A spring-driven toggle throws the rotor of a switch open and shut. This crank passes the blow on to the rotor and stops it at both ends.

Angles run counterclockwise from above, from x right, about the rotor axis, with the switch off.

- The rotor is a 25.4 square laminate bar, turned 20°. It swings 40° clockwise to on.
- The toggle turns on the same axis, just above. Its 8 mm pin, at radius 40, starts at 125° and swings 95° clockwise.
- When closing, the pin must travel 55° before it moves the rotor; when opening, 55° again.
- One fixed stop pin, 15.9 in diameter, stands at radius 45 and 281°. It must stop the rotor both ways.
- The spring puts up to 26 N m on the toggle.
- A bridge leaves a radius of 72.

We need 1,500 a year, greased and indoors.

The free travel calls for a curved slot: at radius 40, 10 wide for the 8 mm pin, from about 70° to 125°. The pin runs 55° along it, then pushes its end. At 26 N m the push is 26 / 0.04 = 650 N, and 7 of steel surrounds the slot's ends.

To stop on one pin the crank has two horns, 20 wide. Each must stand asin(17.9 / 45) = 23.5° from the pin's centre when they touch. One therefore lies at 257.5°, touching at off, and the other at 344.5°, which arrives after 40°.

The square hole is 25.65, turned 20° like the rotor, so the crank slides on without a key. Steel 4.76 thick spreads the load along the laminate's faces.

Everything lies in one plane, so the crank is laser cut from S355, tumbled and zinc plated. It reaches a radius of 55, well inside the bridge.

The model, in CadQuery:

```python
"""Rotor crank. The toggle's pin takes it along from dead centre on closing, and strikes it 15 degrees past dead centre on opening; two horns meet the stop pin."""

from math import asin, cos, degrees, radians, sin
import cadquery as cq

PLATE = 4.76
ROTOR_SWING = 40
ROTOR_SQ = 25.4
TOGGLE_OFF = 55
TOGGLE_ON = ROTOR_SWING
TOGGLE_SWING = TOGGLE_OFF + TOGGLE_ON
PIN_OFF = 125
LINK_WAY = 281
PIN_R = 40
ROTOR_STOP_R = 45
ARM_W = 20
PIN_D = 8
STOP_D = 15.875


def polar(radius, angle):
    return cq.Vector(radius * cos(radians(angle)), radius * sin(radians(angle)), 0)


def stop_angle(radius):
    """Between an arm and the stop pin that it touches."""
    return degrees(asin((ARM_W + STOP_D) / 2 / radius))


def arm(radius, angle, width=ARM_W):
    """A round-ended arm from the origin."""
    middle = polar(radius / 2, angle)
    return (
        cq.Workplane("XY")
        .center(middle.x, middle.y)
        .slot2D(radius + width, width, angle)
        .extrude(PLATE)
    )


def bow(radius, start, sweep, width):
    """A round-ended arc about the origin."""
    end, middle = start + sweep, start + sweep / 2
    inner, outer = radius - width / 2, radius + width / 2
    first = polar(outer, start)
    return (
        cq.Workplane("XY")
        .moveTo(first.x, first.y)
        .threePointArc(polar(outer, middle), polar(outer, end))
        .threePointArc(polar(radius, end) + polar(width / 2, end + 90), polar(inner, end))
        .threePointArc(polar(inner, middle), polar(inner, start))
        .threePointArc(polar(radius, start) + polar(width / 2, start - 90), first)
        .close()
        .extrude(PLATE)
    )


free, touch = TOGGLE_SWING - ROTOR_SWING, stop_angle(ROTOR_STOP_R)
square = (
    cq.Workplane("XY")
    .rect(ROTOR_SQ + 0.25, ROTOR_SQ + 0.25)
    .extrude(PLATE)
    .rotate((0, 0, 0), (0, 0, 1), ROTOR_SWING / 2)
)
crank = (
    cq.Workplane("XY")
    .circle(PIN_R - 8)
    .extrude(PLATE)
    .union(bow(PIN_R, PIN_OFF - free, free, 24))
    .union(arm(ROTOR_STOP_R, LINK_WAY - touch))
    .union(arm(ROTOR_STOP_R, LINK_WAY + touch + ROTOR_SWING))
    .cut(bow(PIN_R, PIN_OFF - free + 1, free - 2, PIN_D + 2))
    .cut(square)
)

result = crank
```
